- Holds a 0.9 kg safety scanner under the bumper tray of a driverless truck.
- Heights are from the floor, in mm. The tray is mild steel, its underside is at 156, and the bracket hangs from it.
- Scanner housing: 110 wide, 100 long, square top edges at 146.
- It has two M5 threads in each side, one above the other on its middle line, at heights 104 and 132.
- Its window ends at 88. Nothing may hang into the view below that.
- A guard stands round it, with inner faces 77 either side of the middle. It has a 14 hole in line with each of the scanner's threads, for screw and key.
- Floor joints shake it; the scanner must keep its aim and come off with a hex key.
- 300 a year.

The scanner is held by its sides, so an inverted U does the whole job: the web is welded to the tray and the legs take the screws. It is laser cut and bent from 3 mm S235, which welds readily to the tray.

The legs stand 111 apart inside, 1 more than the housing's width. At 110 there is no play for the bends' tolerance, about 0.5, or for paint, and many brackets won't go over the housing. Slotted shims at the screws fill the play, so that the screws clamp without pulling the legs in. The legs end at 92, which is 4 above the window. The U is 70 long, enough to steady the housing on either side of its screws.

The web's underside lies 7 above the housing. The bends have an inside radius of 4, so they clear its square top edges. Four 5.5 holes take the M5 screws. Outside, the bracket is 117 wide and leaves 18.5 to the guard on each side for the screw heads.

The part in CadQuery (millimetres):

```python
"""Scanner bracket."""

import cadquery as cq

TRAY_Z = (156, 160)
SCANNER_Y, SCANNER_HALF, SCANNER_SCREWS = -450, 55, (104, 132)
SCANNER_CLEAR = 92  # the bracket hangs no lower, out of the scanner's view
SCANNER_PLAY = 0.5  # on each side, for the bends' tolerance and paint; shims at the screws fill it


def channel(half, height, radius):
    """A block up from the bracket's lower edge, its two upper edges rounded."""
    return (
        cq.Workplane("XY", origin=(0, SCANNER_Y, SCANNER_CLEAR))
        .box(2 * half, 70, height, centered=(True, True, False))
        .edges("|Y and >Z")
        .fillet(radius)
    )


t, radius = 3, 4  # sheet thickness and inside bend radius
h = SCANNER_HALF + SCANNER_PLAY + t
height = TRAY_Z[0] - SCANNER_CLEAR

bracket = channel(h, height, radius + t).cut(channel(h - t, height - t, radius))

screw_holes = (
    cq.Workplane("YZ")
    .pushPoints([(SCANNER_Y, z) for z in SCANNER_SCREWS])
    .circle(5.5 / 2)
    .extrude(h, both=True)
)

result = bracket.cut(screw_holes)
```
